This part shuts the service opening under the atomizer and carries its electronics. From the mist tube's axis, y to the rear, the opening is 270 x 250 mm in a flat underside of 332 x 310 mm. Four 28 mm feet at (±120, ±140) fasten with M4 screws and carry 66 N each. A circuit board stands on M3 self-clinching standoffs at (±79, -15), (±79, 69), (0, -15) and (0, 27). A 0.5 kg heat sink takes M3 screws at y 78.5, x 0 and ±48. Panel sockets of 20 and 16 mm sit at (105, 0) and (105, -50), and a 20 mm drain pipe passes at (-115, 0). Damp may drip from a fan near (-105, 100). We make 200 a year.

Self-clinching standoffs need ductile metal, and the air here is damp, so I choose 5052 aluminium, 2 mm thick. Everything on it is a hole, so it stays a flat laser-cut blank with no bends and no tooling.

At 320 x 304 mm it laps the opening by 25 mm at the sides and 27 mm at front and rear. That brings the foot screws, in 4.5 mm holes, outside the opening. The atomizer's weight then passes straight through the plate's thickness into the feet and doesn't bend it. Only the board, heat sink and sockets load the span.

The drain pipe gets a 24 mm hole, 2 mm clear all round, because the housing positions the pipe and the plate must come off over it. A 6 mm hole below the fan lets drips out.

The part in build123d (millimetres):

```python
"""Bottom plate."""

from build123d import *

CLEAR = {3: 3.4, 4: 4.5, 5: 5.5, 6: 6.6}  # clearance holes, ISO 273 medium
STANDOFF_HOLE = 4.2
BRACKET_T = 2


def four(x, y):
    """The corners of a hole pattern about its middle."""
    return [(-x, -y), (x, -y), (x, y), (-x, y)]


PANEL_HOLE = 16.2
BOTTOM = (320, 304, 20)
FEET = four(120, 140)
SOCKETS, SUPPLY_HOLE = [(105, 0), (105, -50)], 20.2  # GX20-2 for the supply and GX16-4 for the signals: neither plug fits the other's socket
MIST_AT = (0, 27)
MIST_HOLES = [*four(79, 42), (0, -42), (0, 0)]
WEEP_AT, WEEP_D = (-105, 100), 6  # under the fan
TRANSISTOR_Y = 45.5
TRANSISTOR_BACK = 3
SINK_BASE = 6
FIN_PITCH = 8
SINK_Y = MIST_AT[1] + TRANSISTOR_Y + TRANSISTOR_BACK
SINK_SCREWS = [(6 * FIN_PITCH * k, SINK_BASE / 2) for k in (-1, 0, 1)]
DRAIN_AT = (-115, 0)
DRAIN_D = 20

with BuildPart() as plate:
    with BuildSketch():
        RectangleRounded(*BOTTOM)
    extrude(amount=-BRACKET_T)
    with Locations(*FEET):
        Hole(CLEAR[4] / 2)
    for place, d in zip([*SOCKETS, DRAIN_AT, WEEP_AT], [SUPPLY_HOLE, PANEL_HOLE, DRAIN_D + 4, WEEP_D]):
        with Locations(place):
            Hole(d / 2)
    with Locations(MIST_AT), Locations(*MIST_HOLES):
        Hole(STANDOFF_HOLE / 2)
    with Locations((0, SINK_Y)), Locations(*SINK_SCREWS):
        Hole(CLEAR[3] / 2)

result = plate.part
```
